A technician on a platform pushes a 316 mm long motor cover blind over four fixed rods. Its far end hangs up to 8 mm low, and the rods' studs then miss their holes. Design the part that leads each stud home.

Datum: the inner face of the cover's 3 mm stainless end plate, on the stud's axis. The stud is M6 with a small chamfer and reaches 10 mm outward past the datum. Behind it the rod, a 10 mm hexagon, begins with a 45° cone that is 6.6 mm across at the datum. Outside, a cap nut and an 11 mm sealing washer pull the end plate against the rod. The cover's inner corner is a 12.5 mm radius about the same axis.

The place is hosed, and the part must not let water in. 720 a year.

The part has to catch a stud that is 8 mm off and end up exactly centred. A funnel does both. Its 45° cone opens from 6.6 mm at the end plate to 22.6 mm over a depth of 8 mm. The chamfered stud tip is about 4.6 mm across, so it is caught up to 9 mm off axis.

The same cone then seats on the cone of the rod, which centres the cover's end and takes the nut's pull metal to metal.

Outside, the guide is 24.7 mm across, which just fits the cover's rounded corner. That leaves about 1 mm of wall at the funnel's mouth. A 10 mm spigot, 3 mm long, goes through the end plate, ends flush with it and is welded in, so water can't pass round it. The seam lies under the washer's rim, so it is ground flush. The washer covers the spigot's face and seals on it.

Every surface is round about one axis, so it is turned and parted off from 304 bar in one chucking.

The part in CadQuery (millimetres):

```python
"""Cover guide. Catches a tie rod's stud when the cover's far end hangs low, and seats on the rod's cone."""

import cadquery as cq

WELD_PLAY = 0.3
COVER_R = 14
COVER_T = 1.5
COVER_END_T = 3
GUIDE_H, GUIDE_SPIGOT = 8, 10                # funnels that lead the cover's end onto the tie rods
CLEAR = {4: 4.5, 5: 5.5, 6: 6.6, 8: 9}
GUIDE_D = 2 * (COVER_R - COVER_T) - WELD_PLAY


def spun(points):
    """A body of revolution about z from its half section (r, z)."""
    return cq.Workplane("XZ").polyline(points).close().revolve(360, (0, 0), (0, 1))


def guide_section():
    bore, r, spigot = CLEAR[6] / 2, GUIDE_D / 2, GUIDE_SPIGOT / 2
    return [(bore + GUIDE_H, -GUIDE_H), (bore, 0), (bore, COVER_END_T), (spigot, COVER_END_T), (spigot, 0), (r, 0), (r, -GUIDE_H)]


result = spun(guide_section())
```
